- Carries the touch button of a floor robot and lets the lamps on the circuit board below shine through.
- Datum: button axis and the deck's top face; depths go down from it.
- Deck: hole 35 mm across in a 1.8 mm wall, with a notch 3.3 mm wide out to radius 18.4 at the front.
- Two deck walls, left and right, each 10 mm wide: inner radius 17.6, lower edge at depth 7.5.
- On top: a glued disc, 31 x 1 mm, which the finger touches.
- Below: a coil spring, 8 mm outside, 0.4 mm wire, the touch electrode. It stands 10 mm high on a board at depth 11.4 and must stay centred.
- Two screws hold the board, 18 mm left and right of the axis and 2 mm behind it. Their heads, 4.4 mm wide, reach up to depth 9.5; the ring must stay above them.
- Load: a 50 N thumb. Fitted by hand from above, without screws.
- 200,000 a year.

Polycarbonate passes the light and stands the bending of a snap hook, so one moulding can be lens, button seat and fastener.

A 39 mm flange rests on the deck and takes the thumb: 50 N over about 200 mm² is 0.25 MPa, and the hooks stay unloaded. The disc lies in a recess 31.3 mm wide and 1 mm deep. Under it is a 1.8 mm floor, at the height where the spring ends. A short tapered spigot, 7 mm at its root, centres the coil.

Two hooks, 7 mm wide, reach under the deck's walls and hold by 0.4 mm. Pushing in bends each by about 0.5 mm over 6.25 mm, a strain of 1.5 x 1.1 x 0.5/6.25² = 2.1%. A 3 mm key in the notch stops the ring from turning, which would walk the hooks off their walls.

The barbs are undercuts, so the mould has two slides.

The model, in CadQuery:

```python
"""Light ring. Z is the button's axis and the front is -Y; heights are taken from the floor, with the deck's top face at 60."""

import cadquery as cq

WALL, THIN = 1.8, 1.4
DRAFT = 1.0
DECK_Z = 60
RING_D, RING_H, FACE_D, FACE_T = 39, 1.4, 31, 1
RING_HOLE, RING_CATCH_Z, RING_KEY = 35, 52.5, 3
HOOK_W = 8
SPRING_D, SPRING_WIRE = 8, 0.4


def turned(points):
    """Revolves a section (radius, height) about the Z axis."""
    return cq.Workplane("YZ").polyline(points).close().revolve(360, (0, 0), (0, 1))


def downward(y, z):
    """A workplane at height z that faces the floor."""
    return cq.Workplane(cq.Plane(origin=(0, y, z), xDir=(1, 0, 0), normal=(0, 0, -1)))


def make_light_ring():
    top, r = DECK_Z + RING_H, RING_HOLE / 2 - 0.15
    under = top - FACE_T - WALL
    ring = turned([
        (0, under),
        (r - THIN, under),
        (r - THIN + 0.1, DECK_Z - 2.5),
        (r - 0.3, DECK_Z - 2.5),
        (r, DECK_Z - 2),
        (r, DECK_Z),
        (RING_D / 2, DECK_Z),
        (RING_D / 2, DECK_Z + 1),
        (RING_D / 2 - 2, top),
        (FACE_D / 2 + 0.3, top),
        (FACE_D / 2 + 0.15, top - FACE_T),
        (0, top - FACE_T),
    ])
    ring = ring.faces(">Z").edges(cq.selectors.RadiusNthSelector(-1)).fillet(2)

    # A key that keeps the two snap hooks under their catches, and a spigot for the touch spring
    key = downward(-r - 0.075, DECK_Z).rect(RING_KEY, 1.55).extrude(2, taper=2)

    catch = RING_CATCH_Z - 0.15
    gaps = (
        cq.Workplane("XY", origin=(0, 0, catch))
        .pushPoints([(way * (RING_D + 10) / 2, 0) for way in (1, -1)])
        .rect(RING_D - 10, HOOK_W + 2)
        .extrude(under - catch)
    )

    # Both hooks are cut from one turned section, with drafted sides
    hooks = turned([
        (r - 1.05, catch - 1.55),
        (r - 0.1, catch - 1.55),
        (r + 0.65, catch - 0.35),
        (r + 0.65, catch),
        (r - 0.05, catch),
        (r - 0.05, under + 0.3),
        (r - 1.2, under + 0.3),
    ]).intersect(
        downward(0, under + 0.4)
        .rect(2 * RING_D, HOOK_W - 1)
        .extrude(under - catch + 2.05, taper=DRAFT)
    )

    spigot = turned([
        (2.4, under),
        (2.5, under - 1.5),
        (3.2, under - 1.5),
        (SPRING_D / 2 - SPRING_WIRE - 0.1, under),
    ])
    return ring.union(key).cut(gaps).union(hooks).union(spigot)


result = make_light_ring()
```
